At the top of a birdhouse pole, a 4.8 mm braided rope turns through 180 degrees over this wheel. It runs on a fixed 5 mm steel pin between two steel cheeks that are 18 mm apart.

Measured from the pin's axis, the pole's flat end is 22 mm below and a steel bridge is 23 mm above; the rope has to pass under that bridge. The pole is 31.75 mm in diameter, and both falls of the rope must hang clear of it.

The rope pulls with up to 200 N on each side. Turning is slow and occasional, by hand. Rain gets in, nobody will oil it, and temperatures run from -30 to 60 °C. Make 5,000 a year.

The falls must clear the pole's radius of 15.9 mm, and the rope's back must clear the bridge at 23 mm. A groove root of 35 mm puts the rope's centre at 19.9 mm and its back at 22.3 mm, so it clears both. The rim is 42 mm across, which leaves 1 mm above the pole's end.

PA6 runs on steel without oil and doesn't rust. The two falls load the pin with 400 N, and over a 17.2 mm hub that is 400 / (5 x 17.2) = 4.7 MPa on average. The bore is narrowest at its middle, though, so a new wheel bears mostly there: if the middle third carries the load, that is 400 / (5 x 5.7) = 14 MPa. Moist PA6 yields at some 40 MPa at room temperature and some 25 MPa at 60 °C, so with such slow turning the bore holds, and it beds in with wear. The long hub also keeps the wheel central between the cheeks, with 0.8 mm of play. The bore is 5.4 mm at its middle and opens slightly toward both ends.

The wheel is moulded along its axis, and two slides form the groove. The web is 2.4 mm thick, and so is the rim under the groove's root. The rim's shoulders beside the groove reach 3.4 mm, and the filleted joints of the web 3.5 mm at the rim and 3.6 mm at the hub, so these places cool last and may sink a little. The hub has 2.3 degrees of draft, and the inside of the rim 2.7. The groove's root radius is 2.5 mm, just over the rope's own, and its sides flare by 15 degrees each.

The model, in OpenSCAD:

```openscad
// Sheave.

$fn = 96;

ROPE_D = 4.8;
SHEAVE_D = 42;
SHEAVE_ROOT = 35;
SHEAVE_W = 9;
SHEAVE_WALL = 2.4;
HUB_D = 10;
HUB_L = 17.2;
SHEAVE_BORE = 5.4;
DRAFT = 2;
GROOVE_FLARE = 15;
FILLET = 1;

slope = tan(DRAFT);
rim = SHEAVE_ROOT / 2 - SHEAVE_WALL;
groove = ROPE_D / 2 + 0.1;

section = [
    [SHEAVE_BORE / 2, 0],
    [SHEAVE_D / 2, 0],
    [SHEAVE_D / 2, SHEAVE_W / 2],
    [rim + slope * SHEAVE_W / 2, SHEAVE_W / 2],
    [rim, SHEAVE_WALL / 2],
    [HUB_D / 2 + slope * HUB_L / 2, SHEAVE_WALL / 2],
    [HUB_D / 2, HUB_L / 2],
    [SHEAVE_BORE / 2 + 0.1, HUB_L / 2],
];

// The flanks of the vee run tangent to its round root
flank_x = SHEAVE_ROOT / 2 + groove - groove * sin(GROOVE_FLARE);
flank_z = groove * cos(GROOVE_FLARE);
mouth_z = flank_z + (SHEAVE_D - flank_x) * tan(GROOVE_FLARE);

module body() {
    // Rounds the inner corners where the web meets rim and hub
    offset(r = -FILLET) offset(delta = FILLET) {
        polygon(section);
        mirror([0, 1]) polygon(section);
    }
}

module vee() {
    steps = 60;
    sweep = 180 - 2 * GROOVE_FLARE;
    polygon([
        for (i = [0 : steps])
            let (a = 90 + GROOVE_FLARE + sweep * i / steps)
            [SHEAVE_ROOT / 2 + groove + groove * cos(a), groove * sin(a)],
        [SHEAVE_D, -mouth_z],
        [SHEAVE_D, mouth_z],
    ]);
}

rotate_extrude($fn = 192)
    difference() {
        body();
        vee();
    }
```
